- Closes the belt side of a robot's lower arm. Fitters take it off to change belts; in use it gets knocked by trays and fixtures.
- Datum: shoulder axis on the arm's flat side face. Coordinates are (behind, up the arm), in mm.
- Edge of that face: radius 62 round (0, 0), radius 56 round (0, 310), straight behind, hollow in front to −41. The hollow runs into the lower round with radius 200 and into the upper with radius 45.
- M5 threads: (0, −56), (−50, 26), (55, 27), (−35, 134), (53, 125), (−35, 231), (51, 233), (−50, 308), (50, 308), (0, 360).
- Pulleys at (0, 0), (9, 102), (9, 164) and (0, 310). One belt joins the lower two, another the upper two. With its belt the lower pair stays within 27 mm of the line between its centres, and the upper pair within 25 mm. All stand 13 mm above the face.
- It must keep dust out and look finished.
- 1,500 a year.

Knocks rule out thin plastic, and the shape is an open shell with no undercuts. That suits a gravity die: a better skin than sand gives, and a cheaper tool than pressure die casting for 1,500 a year. The metal is A356, painted.

- The shell is 18 mm high with a 3.2 mm wall, 3.0 mm on the bevel. Inside that is 14.8 mm, 1.8 mm more than the pulleys need.
- A low rim of about 6 mm follows the arm's edge. Above it a broad bevel, 15 mm in over 12 mm of height, and large radii let trays slide off instead of catching.
- Each screw sits in a round pocket, 11 mm in radius, with a 3.2 mm floor on the arm's face. Short screws then clamp solid metal, and their heads lie below the crown.
- The rim and the pockets' undersides are faced in one cut, so the cover seals on a bead of liquid gasket.

The part in CadQuery (millimetres):

```python
"""Belt cover."""

import math
import cadquery as cq

ARM_LENGTH = 310
DRAFT = 1
STOCK = 1.5
CLEAR = {3: 3.4, 4: 4.5, 5: 5.5, 6: 6.6, 8: 9}
HIP_R, TOP_R, WAIST_X, HIP_BLEND, TOP_BLEND = 62, 56, -41, 200, 45
ARM_SCREWS = [(0, -56), (-50, 26), (55, 27), (-35, 134), (53, 125), (-35, 231), (51, 233), (-50, 308), (50, 308), (0, 360)]
COVER_HIGH, COVER_RIM, COVER_BEVEL, COVER_WALL, POCKET_R, POCKET_FLOOR = 18, 6, 15, 3.2, 11, 3.2


def polar(radius, degrees, centre=(0, 0)):
    return centre[0] + radius * math.cos(math.radians(degrees)), centre[1] + radius * math.sin(math.radians(degrees))


def arm_outline(plane, inset=0.0):
    """The outline of the arm's side face and of the cover: two round ends, a straight back and a hollow waist."""
    hip, top, knee = HIP_R - inset, TOP_R - inset, (0, ARM_LENGTH)
    back = math.degrees(math.asin((HIP_R - TOP_R) / ARM_LENGTH))
    low = math.degrees(math.acos((HIP_BLEND - WAIST_X) / (HIP_BLEND + HIP_R)))
    high = math.degrees(math.acos((TOP_BLEND - WAIST_X) / (TOP_BLEND + TOP_R)))
    hollow_low, hollow_high = polar(HIP_R + HIP_BLEND, 180 - low), polar(TOP_R + TOP_BLEND, 180 + high, knee)
    return (
        plane.moveTo(*polar(hip, 180 - low))
        .threePointArc((0, -hip), polar(hip, back))
        .lineTo(*polar(top, back, knee))
        .threePointArc(polar(top, 90, knee), polar(top, 180 + high, knee))
        .threePointArc(polar(TOP_BLEND + inset, high / 2, hollow_high), polar(TOP_BLEND + inset, 0, hollow_high))
        .lineTo(*polar(HIP_BLEND + inset, 0, hollow_low))
        .threePointArc(polar(HIP_BLEND + inset, -low / 2, hollow_low), polar(HIP_BLEND + inset, -low, hollow_low))
        .close()
    )


def arm_dome(inset):
    """The cover's form: a low rim, a broad rounded bevel and a flat crown."""
    high, edge = COVER_HIGH - inset, 0.4 + inset
    rim = COVER_RIM - 0.4 * inset
    below = STOCK + bool(inset)
    return (
        arm_outline(cq.Workplane("XY", origin=(0, 0, -below)), edge - 0.3)
        .extrude(rim + below, taper=2 * DRAFT)
        .faces(">Z")
        .extrude(high - rim, taper=math.degrees(math.atan(COVER_BEVEL / (COVER_HIGH - COVER_RIM))))
        .faces(">Z")
        .edges()
        .fillet(22 - inset)
        .edges()
        .filter(lambda e: abs(e.Center().z - rim) < 0.01)
        .fillet(9 - inset)
    )


def at_points(solid, points, height):
    """Copies of a solid at points on a level."""
    return (
        cq.Workplane("XY", origin=(0, 0, height))
        .pushPoints(points)
        .eachpoint(lambda loc: solid.moved(loc), useLocalCoordinates=True)
    )


def arm_cover_casting():
    pockets = [(x + 2.5 * (x > 0) - 2.5 * (x < 0), z + (2.5 * math.copysign(1, z) if x == 0 else 0)) for x, z in ARM_SCREWS]
    boss = cq.Solid.makeCone(POCKET_R + COVER_WALL + 1.5, POCKET_R + COVER_WALL + 2.7, 24)
    hollow = arm_dome(COVER_WALL).cut(at_points(boss, pockets, -STOCK - 2))
    pocket = (
        cq.Workplane(obj=cq.Solid.makeCone(POCKET_R, POCKET_R + 3, COVER_HIGH))
        .faces("<Z")
        .edges()
        .fillet(2.5)
        .val()
    )
    return arm_dome(0).cut(hollow).cut(at_points(pocket, pockets, POCKET_FLOOR))


skim = cq.Workplane("XY", origin=(0, ARM_LENGTH / 2, 0)).box(200, 500, 12, centered=(True, True, False)).translate((0, 0, -12))
screws = cq.Workplane("XY", origin=(0, 0, -0.6)).pushPoints(ARM_SCREWS).circle(CLEAR[5] / 2).extrude(COVER_HIGH)

result = arm_cover_casting().cut(skim).cut(screws)
```
